Three spur gears on the right of a robot's wrist need a cover that also carries the idler's outer bearing. Datum: wheel axis on the joint face; x runs along the gears, z outwards.

- Joint: the taut outline round circles at x = 0, 182, 315 and 440, with radii 161, 160, 140 and 104. The iron housing offers a flat rim there, 24 wide.
- Gears: tip radii 85.5 at x = 0, 109.5 at x = 189 and 52.5 at x = 345. They reach z = 19.
- Bearing: 52 x 15, at x = 189 from z = 23.5 to 38.5. It slides in endwise and carries 0.8 kN; its seat must line up with another in the housing.

The room holds grease, which is changed in service. Fitters want to get at the bearing and at the pinion's end without lifting the cover. Outside it is hosed down. Mass matters, as it hangs at the arm's end.

The load is small and the place is far out on the arm, so I cast the cover in aluminium A356, at well under half the weight of iron. At this volume a drafted pattern and one core give the hollow dome; the joint face and seats are then milled.

The rim matches the housing's 24 mm. Its 32 M8 screws are sunk and stand close enough to press the joint together all round. A round pin and a diamond pin, both 8 mm, bring the bearing's seat into line with the one in the housing.

The dome's top is at z = 45, with a roof of 11, and a round boss over the wheel rises to 54. Over the idler a solid boss is bored 52 for the bearing. It opens outwards into a faced recess for a cap, and a 56 mm hole over the pinion has the same. Either can be reached with the cover in place.

Four threaded bosses take M12 x 1.5 grease plugs. They are spread round the wheel, so that a high one and a low one can be found.

The part in build123d (millimetres):

```python
"""Gear cover."""

import math
from typing import NamedTuple
from build123d import *

STOCK = 3                    # left on cast faces that are machined
DRAFT = 0.03                 # slope of cored holes and bosses
LEAD_IN = 0.8                # chamfer on seats and spigots
REAMER_ROOM = 0.5            # drilled beyond a reamed hole
BACKLASH = 0.06              # off the thickness of each tooth
DOWEL = (8, 20)
DOWEL_DEPTH = 12
PITCH = {3: 0.5, 4: 0.7, 5: 0.8, 6: 1, 8: 1.25, 10: 1.5, 12: 1.75, 16: 2, 20: 2.5}
FINE_PITCH = 1.5             # of the grease plugs
TAP_DRILL = {3: 2.5, 4: 3.3, 5: 4.2, 6: 5, 8: 6.8, 10: 8.5, 12: 10.2, 16: 14, 20: 17.5}
CLEARANCE = {3: 3.4, 4: 4.5, 5: 5.5, 6: 6.6, 8: 9, 10: 11, 12: 13.5, 16: 17.5}
COUNTERBORE = {5: 10, 6: 11, 8: 15, 10: 18, 12: 20, 16: 26}
COUNTERSINK = 2.24           # ISO 10642 head, times the thread
X = Vector(1, 0, 0)
Z = Vector(0, 0, 1)
SIDES = (-1, 1)              # left, right


def frame(at, out, x=None):
    """A place whose z points along out."""
    return Location(Plane(origin=at, x_dir=x or (Z if abs(out.X) > 0.99 else X), z_dir=out))


def point(place, *p):
    return (place * Location(Vector(*p))).position


def heading(place, way):
    return point(place, way) - place.position


def polar(r, angle, z=0):
    return Vector(r * math.cos(math.radians(angle)), r * math.sin(math.radians(angle)), z)


def radial(spot, centre=Vector()):
    """A place at the spot whose x points away from the centre."""
    return Pos(spot) * Rot(0, 0, math.degrees(math.atan2(spot.Y - centre.Y, spot.X - centre.X)))


def ring(circle, count, z=0, start=0):
    """Even spots on a bolt circle."""
    return [polar(circle / 2, start + 360 * k / count, z) for k in range(count)]


def outline(corners):
    """A face through corners (u, v) or (u, v, radius)."""
    spots, runs = [Vector(c[0], c[1]) for c in corners], []
    for k, c in enumerate(corners):
        p = spots[k]
        if len(c) < 3:
            runs.append([p])
            continue
        a, b = (spots[k - 1] - p).normalized(), (spots[(k + 1) % len(spots)] - p).normalized()
        half = math.acos(a.dot(b)) / 2
        leg, crown = c[2] / math.tan(half), c[2] / math.sin(half) - c[2]
        runs.append([p + a * leg, p + (a + b).normalized() * crown, p + b * leg])
    edges = []
    for run, following in zip(runs, runs[1:] + runs[:1]):
        edges += [Edge.make_three_point_arc(*run)] if len(run) == 3 else []
        edges.append(Edge.make_line(run[-1], following[0]))
    face = Face(Wire(edges))
    return face if face.normal_at().Z > 0 else -face


def oval(circles, grow=0):
    """The taut line round circles (x, radius) that stand on the x axis."""
    circles = [(x, r + grow) for x, r in circles]
    tilt = [math.degrees(math.acos((a[1] - b[1]) / (b[0] - a[0]))) for a, b in zip(circles, circles[1:])]
    arcs = [(circles[-1], -tilt[-1], tilt[-1])]
    arcs += [(circles[k], tilt[k], tilt[k - 1]) for k in range(len(circles) - 2, 0, -1)]
    arcs += [(circles[0], tilt[0], 360 - tilt[0])]
    arcs += [(circles[k], -tilt[k - 1], -tilt[k]) for k in range(1, len(circles) - 1)]
    runs = [[X * x + polar(r, t) for t in (a, (a + b) / 2, b)] for (x, r), a, b in arcs]
    return Wire([e for run, following in zip(runs, runs[1:] + runs[:1]) for e in (Edge.make_three_point_arc(*run), Edge.make_line(run[-1], following[0]))])


def slab(face, low, high, place=Location(), edge=0, ends=(0, -1)):
    """The face drawn out along the z of place, with the edges of its ends rounded."""
    with BuildPart() as part:
        extrude(Pos(0, 0, low) * face, high - low, dir=Z)
        if edge:
            fillet([e for end in ends for e in part.edges().group_by(Axis.Z)[end]], edge)
    return place * part.part


def turned(profile, place=Location()):
    """A profile of (r, z) or (r, z, fillet) revolved about the z of place."""
    with BuildPart() as part:
        revolve(Plane.XZ * outline(profile), Axis.Z)
    return place * part.part


def boss(d, root, tip, place, edge=2):
    """A drafted boss, d across at its tip."""
    return turned([(0, root), (d / 2 + DRAFT * abs(tip - root), root), (d / 2, tip, edge), (0, tip)], place)


def domed(rim, crown, rows):
    """A solid that rises from the oval rim toward the oval crown; rows are (z, share of the way)."""
    with BuildPart() as part:
        loft([Pos(0, 0, z) * Face(oval([(a[0] + (b[0] - a[0]) * t, a[1] + (b[1] - a[1]) * t) for a, b in zip(rim, crown)])) for z, t in rows])
    return part.part


def inset(circles, by):
    return [(x, r - by) for x, r in circles]


def spaced(wire, count, z=0):
    return [wire.position_at((k / count + wire.edges()[0].length / 2 / wire.length) % 1) + Z * z for k in range(count)]


class Holes(NamedTuple):
    """Like holes, drilled from spots along way. A counterbore rises behind the spot."""
    spots: list
    way: Vector
    d: float
    depth: float
    thread: float = 0        # tapped so deep
    counterbore: tuple = ()  # diameter, height
    countersink: float = 0
    through: bool = False
    reamed: bool = False
    fine: bool = False

    @property
    def pitch(self):
        return FINE_PITCH if self.fine else PITCH[self.d]

    @property
    def tap_drill(self):
        return self.d - FINE_PITCH if self.fine else TAP_DRILL[self.d]

    def solids(self):
        r = self.d / 2
        if self.thread and not self.through:
            core = self.tap_drill / 2
            wall = [(r, 0), (r, -self.thread), (core, -self.thread), (core, -self.depth)]
        elif self.reamed and not self.through:
            wall = [(r, 0), (r, -self.depth), (r - 0.1, -self.depth), (r - 0.1, -self.depth - REAMER_ROOM)]
        else:
            wall = [(r, 0), (r, -self.depth)]
        if self.countersink:
            mouth = [(0, 1), (self.countersink / 2, 1), (self.countersink / 2, 0), (r, r - self.countersink / 2)]
        elif self.counterbore:
            mouth = [(0, self.counterbore[1]), (self.counterbore[0] / 2, self.counterbore[1]), (self.counterbore[0] / 2, 0), (r, 0)]
        else:
            mouth = [(0, 1), (r, 1)]
        cutter = turned(mouth + wall[1:] + [(0, wall[-1][1])])
        return [place * cutter for place in self.places()]

    def places(self):
        return [frame(p, -self.way, Plane(p, z_dir=self.way).x_dir) for p in self.spots]

    def listed(self):
        return [{"male": False, "d": self.d, "pitch": self.pitch, "from": p, "to": p + self.way * self.thread} for p in self.spots]


def tapped(spots, way, d, length, wall=0):
    """Tapped holes for screws that go in by length; through, if the wall is given."""
    if wall:
        return Holes(spots, way, d, wall + 1, wall, through=True)
    return Holes(spots, way, d, length + 5 * PITCH[d], length + 2 * PITCH[d])


def dowel_hole(at):
    """The hole for a dowel that stands in the other part."""
    return Holes([at.position], heading(at, Z), DOWEL[0], DOWEL[1] - DOWEL_DEPTH + 1, reamed=True)


class Screws(NamedTuple):
    """Like screws. Their heads bear at spots, and they pass through grip before their thread holds."""
    d: int
    length: int
    grip: float
    spots: list
    way: Vector = -Z
    sunk: float = 0          # height of the counterbore
    flush: bool = False      # countersunk

    def at(self, place):
        return self._replace(spots=[point(place, p) for p in self.spots], way=heading(place, self.way))

    def holes(self, depth=None):
        return Holes(self.spots, self.way, CLEARANCE[self.d], (depth or self.grip) + 1, through=True,
                     counterbore=(COUNTERBORE[self.d], self.sunk) if self.sunk else (), countersink=COUNTERSINK * self.d * self.flush)

    def threads(self, wall=0):
        return tapped([p + self.way * self.grip for p in self.spots], self.way, self.d, self.length - self.grip, wall)

    @property
    def name(self):
        return f"{'Flush screw' if self.flush else 'Screw'} M{self.d}x{self.length}"


class Seat(NamedTuple):
    """A face at place, and bores below it: steps of (diameter, depth). The casting has them cored STOCK smaller."""
    place: Location
    steps: list
    through: bool = True     # the last step has no floor
    rise: float = STOCK + 1  # how far above the face the first step is cleared

    def solids(self, stock=0):
        profile = [(0, self.rise), (self.steps[0][0] / 2 - stock, self.rise)]
        for k, (d, depth) in enumerate(self.steps):
            last = k == len(self.steps) - 1
            floor = -depth + (0 if last and self.through else stock)
            lead, top = LEAD_IN * (k > 0 and not stock), profile[-1][1]
            profile += [(d / 2 - stock + lead, top)] * (k > 0) + [(d / 2, top - lead)] * bool(lead) + [(d / 2 - stock - DRAFT * (top - floor) * bool(stock), floor)]
        return [turned(profile + [(0, profile[-1][1])], self.place)]


class Rim(NamedTuple):
    """A flat band of that width inside an oval, faced at place."""
    place: Location
    circles: list
    width: float

    def solids(self, stock=0):
        hole = [oval(self.circles, -self.width - 2)] if self.width + 2 < min(r for _, r in self.circles) else []
        return [] if stock else [slab(Face(oval(self.circles, 2), hole), 0, STOCK + 1, self.place)]


def cutters(features, *stock):
    return [solid for feature in features for solid in feature.solids(*stock)]


class Gear(NamedTuple):
    """Spur teeth of 20 degrees, from z = low to high, with a tooth on +x."""
    # The steel is hardened and tempered to 330 HB before it is cut, and the teeth are finish-hobbed last, to grade 6 of ISO 1328: no quench distorts them.
    # Their flanks see 750 MPa at most at the drives' peak, and bear 790 for good. They are not carburised and ground
    module: float
    teeth: int
    low: float
    high: float

    @property
    def pitch(self):
        return self.module * self.teeth / 2

    @property
    def tip(self):
        return self.pitch + self.module

    def face(self):
        slope = math.radians(20)
        base, root = self.pitch * math.cos(slope), self.pitch - 1.25 * self.module
        start, edges = max(base, root), []

        def half_tooth(r):
            roll = math.acos(min(base / r, 1))
            return 90 / self.teeth - math.degrees(BACKLASH / 2 / self.pitch + math.tan(roll) - roll - math.tan(slope) + slope)

        for k in range(self.teeth):
            middle, following = 360 * k / self.teeth, 360 * (k + 1) / self.teeth
            flanks = [[polar(r, middle + side * half_tooth(r)) for r in (start, 0.6 * start + 0.4 * self.tip, self.tip)] for side in SIDES]
            feet = [polar(root, middle + side * half_tooth(start)) for side in SIDES]
            edges += ([Edge.make_line(feet[0], flanks[0][0])] if start > root else []) + [Edge.make_three_point_arc(*flanks[0]), Edge.make_line(flanks[0][-1], flanks[1][-1])]
            edges += [Edge.make_three_point_arc(*flanks[1][::-1])] + ([Edge.make_line(flanks[1][0], feet[1])] if start > root else [])
            edges.append(Edge.make_line(feet[1], polar(root, following - half_tooth(start))))
        return Face(Wire(edges))


RING_FIT = 0.02                        # interference of a bearing's ring: m5 on the shaft, N7 in the housing


class Bearing(NamedTuple):
    bore: float
    outside: float
    width: float

    @property
    def shaft(self):
        return self.bore + (RING_FIT if self.bore > 30 else RING_FIT / 2)        # k5 in a small bearing

    @property
    def housing(self):
        return self.outside - RING_FIT


B_6205 = Bearing(25, 52, 15)
PLUG = (12, 12)
PLUG_FACE = 20
WHEEL_5, IDLER, PINION_5 = Gear(3, 55, 0, 20), Gear(3, 71, 0, 20), Gear(3, 33, 43, 65)
IDLER_X = WHEEL_5.pitch + IDLER.pitch
MOTOR_5_X = IDLER_X + IDLER.pitch + PINION_5.pitch
IDLER_SEAT = B_6205.outside + RING_FIT                               # here it is clearance, as the outer ring slides in
GEAR_RIM = [(0, 161), (182, 160), (315, 140), (440, 104)]
GEAR_CROWN = [(8, 68), (182, 66), (315, 60), (420, 44)]
RIM_WIDTH = 24
GEAR_COVER_SCREWS = Screws(8, 25, 11, spaced(oval(GEAR_RIM, -12), 32, 11), sunk=22)
COVER_SPOTS = spaced(oval(GEAR_RIM, -12), 64)[7::32]
COVER_DOWELS = [radial(*COVER_SPOTS), Pos(COVER_SPOTS[1])]           # a diamond pin and a round one line up the idler's two bearings
CROWN_Z, COVER_DRAFT = 45, 0.6
GEAR_DOME = [(10, 0), (20, 0.13), (30, 0.37), (39, 0.66), (CROWN_Z, 1)]
GEAR_DOME_ROOM = [(-STOCK - 1, 0), (10, 0.03), (21, 0.2), (29, 0.55), (34, 1)]
CAP_SEAT_Z, CAP_THICK = 39, 7
AT_IDLER_CAP, AT_PINION_CAP = Pos(IDLER_X, 0, CAP_SEAT_Z), Pos(MOTOR_5_X, 0, CAP_SEAT_Z)
IDLER_CAP_D, PINION_CAP_D, PINION_HATCH = 122, 90, 56
IDLER_CAP_SCREWS = Screws(5, 16, CAP_THICK, ring(104, 8, CAP_THICK, 22.5), flush=True)
PINION_CAP_SCREWS = Screws(5, 16, CAP_THICK, ring(74, 6, CAP_THICK), flush=True)
PLUG_Z, PLUG_WALL = 37, 14
PLUGS = [polar(78, a, PLUG_Z) for a in (60, 180, 300)] + [Vector(-28, 100, 31)]
GEAR_COVER_SEATS = [Rim(frame((0, 0, 0), -Z), GEAR_RIM, RIM_WIDTH),
                    Seat(AT_IDLER_CAP, [(IDLER_CAP_D + 1, 0), (IDLER_SEAT, 19)], rise=8), Seat(AT_PINION_CAP, [(PINION_CAP_D + 1, 0), (PINION_HATCH, 18)], rise=8)]
GEAR_COVER_HOLES = [GEAR_COVER_SCREWS.holes(), IDLER_CAP_SCREWS.at(AT_IDLER_CAP).threads(17), PINION_CAP_SCREWS.at(AT_PINION_CAP).threads(17),
                    *(dowel_hole(at) for at in COVER_DOWELS), *(tapped([p], -Z, PLUG[0], 0, PLUG_WALL)._replace(fine=True, counterbore=(PLUG_FACE, 12)) for p in PLUGS)]


def gear_cover_skin():
    with BuildPart() as part:
        add(domed(GEAR_RIM, inset(GEAR_RIM, COVER_DRAFT), [(-STOCK, 0), (GEAR_DOME[0][0], 1)]))
        add(domed(inset(GEAR_RIM, COVER_DRAFT), GEAR_CROWN, GEAR_DOME))
        add(boss(112, CROWN_Z - 6, CROWN_Z + 9, Location(), 3))
    return part.part


def gear_cover_room():
    with BuildPart() as part:
        add(domed(inset(GEAR_RIM, RIM_WIDTH), inset(GEAR_CROWN, 4), GEAR_DOME_ROOM))
        add([boss(d + 2, CAP_SEAT_Z - 2, CAP_SEAT_Z - 17, Pos(x, 0)) for x, d in ((IDLER_X, IDLER_CAP_D), (MOTOR_5_X, PINION_CAP_D))], mode=Mode.SUBTRACT)
        add([boss(26, p.Z - 1, p.Z - PLUG_WALL, Pos(p.X, p.Y)) for p in PLUGS], mode=Mode.SUBTRACT)
    return part.part


def hollowed(skin, room):
    with BuildPart() as part:
        add(skin)
        add(room, mode=Mode.SUBTRACT)
    return part.part


body = hollowed(gear_cover_skin(), gear_cover_room())
seats = GEAR_COVER_SEATS
holes = GEAR_COVER_HOLES

with BuildPart() as part:
    add(body)
    add(cutters(seats), mode=Mode.SUBTRACT)
    if holes:
        add(cutters(holes), mode=Mode.SUBTRACT)

result = part.part
```
